Eleven leads pass under the steel top of a robot's pedestal. They are gripped at one place and carried loosely at another, while the arm above turns through 330° and twists them. Each place needs a hanging plate, and one item should serve for both.

- Datum: the centre of the leads' opening, 40 mm below the steel top. The plate hangs upright.
- The leads together measure Ø37.
- First place: a cable guide is held by two M4 screws, 41 mm either side of the centre, on a line 60° from the vertical. The screws reach 6 mm into the plate.
- Second place: a press-in grommet for a Ø46 hole.
- Loads are the leads' weight and light pulls.
- 600 a year.

A flat laser-cut piece of S235 is enough, as it can be welded straight to the steel above by its top edge. That edge is 88 mm long between the rounded corners of a 92 mm wide plate. The plate is 72 mm high, which puts the opening 40 mm down and leaves 9 mm of metal below it.

The opening is Ø46 in both places. The grommet needs that size, and it clears the Ø37 bundle where the guide sits. Both plates also get the two M4 threads, though only one uses them, so there is a single item to cut and tap.

At 8 mm the plate is thicker than the 6 mm that the screws reach. The threads lie 10.5 mm from the sides.

CAD program (CadQuery, mm):

```python
"""Cable plate, drawn lying flat: the origin is the opening's centre on the back face, and +x points down once it hangs."""

import cadquery as cq

TOP = 490  # height of the pedestal's upper face

PLATE_T = 15
CABLE_PLATE, CABLE_PLATE_T, CABLE_PLATE_HOLE = (92, 72), 8, 46  # two hang under the top plate
LOOP_Z = TOP - 55
GUIDE_SCREWS = (82, 2, 60)  # pitch circle, count, start angle
CABLE_PLATE_TAPS = 4

pcd, count, start = GUIDE_SCREWS

plate = (
    cq.Workplane("XY")
    .center(LOOP_Z + PLATE_T - TOP + CABLE_PLATE[1] / 2, 0)
    .rect(*CABLE_PLATE[::-1])
    .extrude(CABLE_PLATE_T)
    .edges("|Z")
    .fillet(2)
    .faces(">Z")
    .workplane(origin=(0, 0, 0))
    .hole(CABLE_PLATE_HOLE)
    .polarArray(pcd / 2, start, 360, count)
    .hole(CABLE_PLATE_TAPS)
)

result = plate
```
